We need the flat drawing surface of an A3 pen plotter, 1,500 a year. From its middle, with x across and y along, it screws with M3 into slots of two cross members, 20 wide, at y = ±250. Three stiffening ribs are bonded beneath, 145 apart. A 297 x 420 sheet lies on it with its near edge at y = -184; the sheet's centre shifts from x = -7 to +10 with the pen's tilt. The pen presses with 2 N, and a leaning hand with 100 N must leave no set.

The near end carries a controller on four M3 pillars, 47.5 square about (116.25, -210.75), its 6.5 mm pause button at (132, -227), a rocker switch with a 19.3 x 13 cut-out at (68.5, -231), and a paper clip with 4 mm rivets at (-40, -194.5) and (34, -194.5). People lift the machine by the edges, and it should be light.

Steel sheet, 1 mm thick, is laser-cut and powder coated. It weighs 320 x 520 x 1 mm x 7.85 g/cm³ = 1.3 kg. Between ribs, a strip 145 wide and 145 long sags 2 x 145³ / (48 x 210,000 x 12.1) = 0.05 mm under the pen. A hand's 100 N gives an estimated 134 MPa, still to be tested.

The shifting sheet reaches from x = -155.5 to 158.5, so the bed is 320 wide. Its 520 length ends flush with the cross members' outer faces. Six M3 holes, three at each end, fix it.

The sheet needs a straight stop. Two of the controller's screws already stand at y = -187, and their 5.6 mm heads end at y = -184.2. One more hole, at (-128, -187), takes a third screw in the same line. At x = -148, in line with the outermost bed screws, that screw would miss a sheet shifted to +10: the sheet then begins at x = -138.5, 6.7 mm past the screw's head, and only the controller's two screws, 47.5 apart, would be left to set it straight. At x = -128 the sheet meets the screw at every tilt, and the nut beneath stays 3.8 mm clear of the nearest rib, which lies from x = -143 to -135.

The pause hole is 7.5, which leaves 0.5 mm round the cap. The rim is chamfered 0.3 on both faces, because fingers go under it.

The part in CadQuery (millimetres):

```python
"""Bed."""

import cadquery as cq

MODULE = 20
RAIL_LENGTH = 520
CROSS_Y = (RAIL_LENGTH - MODULE) / 2
CLEAR = {2: 2.2, 3: 3.4, 4: 4.5, 5: 5.5}  # clearance holes by thread
BED_W = 320  # an A3 sheet, and 11.5 each side for the shift of the pen's point as it is tilted
BED_T = 1
BED_R = 1
BED_EDGE = 0.3  # breaks the rim on both faces
BED_SCREWS = [(x, side * CROSS_Y) for side in (-1, 1) for x in (-148, -128, 140)]
PAPER_STOP = (-128, -187)  # far enough in to meet the sheet at every tilt of the pen
ROCKER_AT, ROCKER_CUT = (68.5, -231), (19.3, 13)
PAUSE_AT = (132, -227)
PAUSE_HOLE = 7.5
CLIP_AT, CLIP_RIVET_PITCH, RIVET_HOLE = (-3, -194.5), 74, 4.2  # its pads reach 4 over a sheet that lies against the screw heads
CONTROL_AT, CONTROL_PITCH = (116.25, -210.75), 47.5


def square(pitch, x=0, y=0):
    return [(x + i * pitch / 2, y + k * pitch / 2) for i in (-1, 1) for k in (-1, 1)]


BED_HOLES = [*BED_SCREWS, PAPER_STOP, *square(CONTROL_PITCH, *CONTROL_AT)]
CLIP_RIVETS = [(CLIP_AT[0] + side * CLIP_RIVET_PITCH / 2, CLIP_AT[1]) for side in (-1, 1)]

bed = (
    cq.Workplane("XY")
    .box(BED_W, RAIL_LENGTH, BED_T, centered=(True, True, False))
    .edges("|Z")
    .fillet(BED_R)
    .faces("|Z")
    .edges()
    .chamfer(BED_EDGE)
)
bed = bed.pushPoints([ROCKER_AT]).rect(*ROCKER_CUT).cutBlind(BED_T)  # KCD1 rocker cut-out
bed = bed.pushPoints(BED_HOLES).circle(CLEAR[3] / 2).cutBlind(BED_T)
bed = bed.pushPoints(CLIP_RIVETS).circle(RIVET_HOLE / 2).cutBlind(BED_T)
bed = bed.pushPoints([PAUSE_AT]).circle(PAUSE_HOLE / 2).cutBlind(BED_T)

result = bed
```
